The crank shaft of a vacuum valve leaves the body through a bolted seal housing. I need the part that joins this housing to the body's 304 wall; 300 a year.

Heights are from the wall's inner face, on the shaft's axis. The wall is 4.76 mm thick, and its hole will be laser cut to suit you. Inside, the crank sweeps past 1 mm below the inner face.

The housing has a 35.95 mm nose. An O-ring of 3 mm cord sits on it at height 9.95, on a groove floor of 31.3 mm diameter. The housing's 84 mm flange seats at height 17.46. Four M6 screws on a 66 mm circle, 45° off the valve's axes, reach 10 mm below that seat.

The crank roller pushes sideways with 0.53 kN, 31 mm below the seat: 16 N m. The joint must hold high vacuum, with helium leakage below 1e-9 mbar l/s for the whole valve, and stand baking at 150 °C.

A thin wall can hold neither a seal bore nor threads, so this ring gives both the depth they need. It is turned from 304, like the wall, and furnace brazed to it.

An 82 mm spigot centres it in the wall and ends flush inside, because the crank passes 1 mm away. The 95 mm shoulder lies on the wall's outer face. It gives a braze ring 6.3 mm wide to carry the 16 N m, and fully supports the housing's 84 mm flange.

The bore is 36 mm. Over the 31.3 mm groove floor this leaves 2.35 mm for the 3 mm cord, a squeeze of 22%. The bore opens to 37.5 mm over the top 2 mm, to lead the O-ring in.

The M6 holes are threaded for 12 mm and drilled 14.5 mm deep. They stop 3 mm short of the inner face: a through hole would open the vacuum to the air.

The part in build123d (millimetres):

```python
"""Boss. z = 0 is the middle of the body's gap, 19.05 below the wall's inner face; z points out of the body."""

from build123d import *

WALL = 4.76
GAP = 38.1
INNER, OUTER = GAP / 2, GAP / 2 + WALL
STIFF_T = 12.7
BOSS_D = 95
BOSS_TOP = OUTER + STIFF_T
BOSS_SPIGOT = 82
BOSS_BORE = 36
BOSS_PCD = 66
BOSS_THREAD = 12
CORE = {3: 2.5, 4: 3.3, 5: 4.2, 6: 5, 8: 6.8, 10: 8.5}
UNDER = (Align.CENTER, Align.CENTER, Align.MAX)


def section(outside, inside=None):
    """The half section of a turned piece."""
    inside = inside or [(0, outside[0][1]), (0, outside[-1][1])]
    with BuildSketch(Plane.XZ) as sketch:
        with BuildLine():
            Polyline([(d / 2, z) for d, z in outside + inside[::-1]], close=True)
        make_face()
    return sketch.sketch


def bore(d, depth):
    Cylinder(d / 2, depth, align=UNDER, mode=Mode.SUBTRACT)


def tapped(d, thread, drilled):
    bore(d, thread)
    bore(CORE[d], drilled)


def bolt_circle(pcd, count):
    return PolarLocations(pcd / 2, count, start_angle=180 / count)


BOSS_OUTSIDE = [(BOSS_SPIGOT, INNER), (BOSS_SPIGOT, OUTER), (BOSS_D, OUTER), (BOSS_D, BOSS_TOP)]
BOSS_INSIDE = [(BOSS_BORE, INNER), (BOSS_BORE, BOSS_TOP - 2), (BOSS_BORE + 1.5, BOSS_TOP)]

with BuildPart() as part:
    revolve(section(BOSS_OUTSIDE, BOSS_INSIDE))
    with Locations((0, 0, BOSS_TOP)), bolt_circle(BOSS_PCD, 4):
        tapped(6, BOSS_THREAD, BOSS_THREAD + 2.5)

result = part.part
```
